One side of a robot arm's wrist fork carries a belt drive and the plugs of a motor, and needs closing against dust and fingers. From the wrist axis, x forward and z up, the face's outline runs through (-128, -35), (-51, -35), (-28, -26), (24, -22.5), (24, 22.5), (-33, 26), (-72, 45), (-102, 37) and (-128, 37) with rounded corners, and edge foam works at 0.95 mm height; M3 threads exist only at (-37.5, ±19.5) and (1, ±14.5), but at x = -128 the next piece has a slot at z = 0, 15 mm long and 4.5 mm deep, whose outer side lies 0.4 mm below the face. The slot's first 1.2 mm is open outward, and in front of it the fork's face is sunk 2.45 mm, 17 mm wide and as far forward as x = -122.5. Pulleys stand 7.5 mm high, and between x = -97 and -77 motor leads arch to about 15 mm at z = 10 to 17. Make 800 a year, for arms that get knocked about.

Most of the drive is low and only the leads are high, so I keep the cover 10 mm high and raise a bulge to 20 mm over the leads. With 2 mm walls the inside is 8 mm over the pulleys, 0.5 mm clear, and 18 mm at the bulge's crown. The bulge narrows as it rises, so it leaves the mould with the rest. But its rear end is steep: a room 2 mm lower than the skin and 0.5 mm in, as on the bulge's other sides, would leave a wall of about 1.3 mm there, too little for arms that get knocked about. So the room inside ends 0.8 mm further forward there, which brings the wall to 2 mm.

All threads lie in the front half, which would leave the rear 90 mm free to lift. A tongue 10 mm wide and 1.6 mm thick reaches 4 mm into the slot and holds that end. The cover slides back into place, then four M3 screws fix it. Their bosses stand on the fork and keep the rim 0.95 mm above it, for the foam.

PC-ABS takes knocks and comes coloured. The mould's parting steps down round the tongue, which saves a slide.

The model, in build123d:

```python
"""Wrist cable cover. The origin is on the wrist axis, in the fork's face: x points forward, y down and z out of the face."""

import math
from dataclasses import dataclass
from build123d import *

FOREARM = 318
DRAFT = 1
CLEAR = {2: 2.4, 2.5: 2.9, 3: 3.4, 4: 4.5, 5: 5.5, 8: 9}
ELBOW_FRONT = 49
FOREARM_END = 131
COLLAR_T = 10
WRIST_REAR = ELBOW_FRONT + FOREARM_END + COLLAR_T - FOREARM
WRIST_SIDE = [(-51, -35, 20), (-28, -26, 60), (24, -22.5, 22), (24, 22.5, 22), (-33, 26, 70), (-72, 45, 20), (-102, 37, 60)]
WRIST_REAR_Z = (-35, 37)
HOOK_W, HOOK_L, HOOK_Z = 10, 4, (-2.05, -0.45)  # the tongue at the cover's rear edge, which lies in the next piece's slot
WRIST_COVER_H, WRIST_COVER_WALL, WRIST_COVER_EDGE = 10, 2, 2.5
BULGE = [(-0.2, -88, 73, 64), (3, -89.5, 66, 53), (6, -91, 60, 42), (8.5, -92, 54, 32), (9.7, -92.5, 49, 24), (10, -92.5, 45, 18)]  # rise, middle, long, high
WRIST_COVER_SCREWS = [(37.5, 19.5), (37.5, -19.5), (-1, 14.5), (-1, -14.5)]  # back from the wrist axis, across
COVER_DRAFT = 1.5
GASKET_GAP = 0.95


def corners(width, height, centre=(0, 0)):
    return [(centre[0] + i * width / 2, centre[1] + j * height / 2) for i, j in ((1, 1), (-1, 1), (-1, -1), (1, -1))]


def up(z):
    return Plane.XY.offset(z)


def down(z):
    return Plane((0, 0, z), (1, 0, 0), (0, 0, -1))


def outline(points):
    """A polygon, anticlockwise; a third number rounds that corner."""
    with BuildSketch() as sketch:
        Polygon(*[p[:2] for p in points], align=None)
        for x, y, radius in (p for p in points if len(p) == 3):
            fillet(sketch.vertices().sort_by_distance((x, y, 0))[0], radius)
    return sketch.face()


def oblong(width, height, radius, centre=(0, 0), angle=0):
    with BuildSketch() as sketch:
        with Locations(centre):
            RectangleRounded(width, height, radius, rotation=angle)
    return sketch.face()


def tapered(face, plane, height, edge=0, draft=DRAFT):
    """An outline raised from a plane with draft, its top edge rounded."""
    with BuildPart() as body:
        extrude(face, height, dir=(0, 0, 1), taper=draft)
        if edge:
            fillet(body.edges().group_by(Axis.Z)[-1], edge)
    return body.solid().moved(plane.location)


def prism(face, plane, height):
    return Solid.extrude(face, (0, 0, height)).moved(plane.location)


def spun(outside, inside=None):
    """A body of revolution about z between two contours."""
    inside = inside or [(0, outside[0][1]), (0, outside[-1][1])]
    with BuildPart() as body:
        with BuildSketch(Plane.XZ):
            Polygon(*outside, *reversed(inside), align=None)
        revolve(axis=Axis.Z)
    return body.solid()


def wrist_outline(inset=0, back=WRIST_REAR):
    side = outline([(back, WRIST_REAR_Z[0], 3.5), *WRIST_SIDE, (back, WRIST_REAR_Z[1], 3.5)])
    return Face(side.outer_wire().offset_2d(-inset)) if inset else side


@dataclass
class Moulding:
    """A cover as its mould sees it: the skin, the room inside (less the bosses), the feet below the rim, the screw holes, and where the parting steps down."""
    skin: Part
    room: Part
    feet: list
    holes: list
    steps: tuple = ()


def with_bosses(form, hollow, points, feet, size, seat, head_d=0):
    """Adds a screw boss from each foot up to the roof; head_d sinks a seat for the head."""
    slope = math.tan(math.radians(1))

    def boss(point, foot, top):
        return Pos(point) * spun([(size, foot), (size + slope * (top - foot), top)])

    with BuildPart() as skin:
        add(form)
        if head_d:
            add([Pos(p) * spun([(head_d / 2, seat), (head_d / 2 + 0.3, seat + 3)]) for p in points], mode=Mode.SUBTRACT)
    with BuildPart() as room:
        add(hollow)
        add([boss(p, foot, seat + 1) for p, foot in zip(points, feet)], mode=Mode.SUBTRACT)
    hole = spun([(CLEAR[size] / 2 + 0.6 * slope * (seat + 1), -1), (CLEAR[size] / 2, seat)])
    return Moulding(skin.part, room.part, [boss(p, 0, GASKET_GAP) for p, foot in zip(points, feet) if not foot], [Pos(p) * hole for p in points])


def wrist_shell(inset):
    """A wrist cover's form with the bulge over the motor's plugs, drawn with y up; this cover is its mirror image."""
    flat = WRIST_COVER_H - inset
    with BuildPart() as bulge:
        for rise, middle, length, height in BULGE:
            with BuildSketch(up(flat + rise)):
                add(oblong(length - 0.9 * inset, height - inset / 2, 5, (middle + 0.2 * inset, 0)))  # the room lies 1.3 in at the steep rear end, 0.5 elsewhere
        loft()
        add(tapered(wrist_outline(inset), up(GASKET_GAP), flat - GASKET_GAP, WRIST_COVER_EDGE - inset, COVER_DRAFT))
    return bulge.solid()


def wrist_moulding(belt_side):
    skin, hollow = (wrist_shell(inset) if belt_side else wrist_shell(inset).mirror(Plane.XZ) for inset in (0, WRIST_COVER_WALL))
    moulding = with_bosses(skin, hollow, [(-x, y) for x, y in WRIST_COVER_SCREWS], [0] * 4, 3, WRIST_COVER_H)
    (low, high), tip, heel = HOOK_Z, WRIST_REAR - HOOK_L, WRIST_REAR + WRIST_COVER_WALL
    tongue = outline([(tip, low), (heel - 0.1, low), (heel, GASKET_GAP), (WRIST_REAR, GASKET_GAP), (WRIST_REAR - 0.05, high), (tip + 1, high), (tip + 0.05, high - 0.5)])
    moulding.feet.append(prism(tongue, Plane.XZ.offset(-HOOK_W / 2), HOOK_W))
    moulding.steps = [tapered(outline(corners(2 * HOOK_L + 1, HOOK_W + 4, (tip + 0.5, 0))), down(GASKET_GAP), GASKET_GAP - low, draft=5)]
    return moulding


moulding = wrist_moulding(False)

with BuildPart() as cover:
    add(moulding.skin)
    add(moulding.room, mode=Mode.SUBTRACT)
    add(moulding.feet)
    add(moulding.holes, mode=Mode.SUBTRACT)

result = cover.part
```
